A belt idler turns on two sealed bearings, 10 × 22 × 6, over a fixed pin 9.99 mm in diameter. The bearings sit in a plain bore through the pulley. Retaining rings, 24 mm apart between their inner faces, stop them moving outward, but nothing stops them moving inward.

Please supply what keeps them apart. It may touch only the inner rings, whose side faces reach out to about 13.8 mm diameter; the outer rings and seals turn with the pulley at up to 1,100 rpm. Side load from the belt is small. The pin is pushed in last, through everything. One for each axis, 500 a year.

Two 6 mm bearings between retaining rings 24 mm apart leave 12 mm, so this is a sleeve 12 mm long. It sits between the inner rings and stands still with the pin while the pulley turns round it.

The outside is 13 mm. That gives a good face against each inner ring and stays 0.4 mm inside its 13.8 mm edge, clear of the turning seals. The bore is 10.1 mm, about 0.1 mm over the pin, so the pin slides through freely once the sleeve is in line. Until then nothing holds the sleeve on centre: in the pulley's 22 mm bore it can drop 4.5 mm and block the pin. A dummy pin, 9.9 mm in diameter and 31.5 mm long, goes through the bearings, the sleeve and the loose collar outside each bearing as the pulley is put together. It fits between the cheeks of the pulley's fork, 32 mm apart, and the real pin pushes it out.

It is turned from free-cutting steel bar, which cuts cleanly and lets length and both faces be finished together. The end faces need to be square, since they set the bearings' distance. All edges have a 0.2 mm chamfer, so no burr lifts a bearing off its face.

The model, in build123d:

```python
"""Idler spacer."""

from build123d import *

IDLER_BEARING, IDLER_BEARING_Y, IDLER_SPACER_D = (10, 22, 6), 6, 13  # 6900-2RS, clearance C3
IDLER_SPACER = (IDLER_BEARING[0] + 0.1, IDLER_SPACER_D, 2 * IDLER_BEARING_Y)


def sleeve(bore, outside, length, edge=0.2):
    with BuildPart() as ring:
        with BuildSketch():
            Circle(outside / 2)
            Circle(bore / 2, mode=Mode.SUBTRACT)
        extrude(amount=length)
        if edge:
            chamfer(ring.edges().filter_by(GeomType.CIRCLE), edge)
    return ring.part


result = sleeve(*IDLER_SPACER)
```
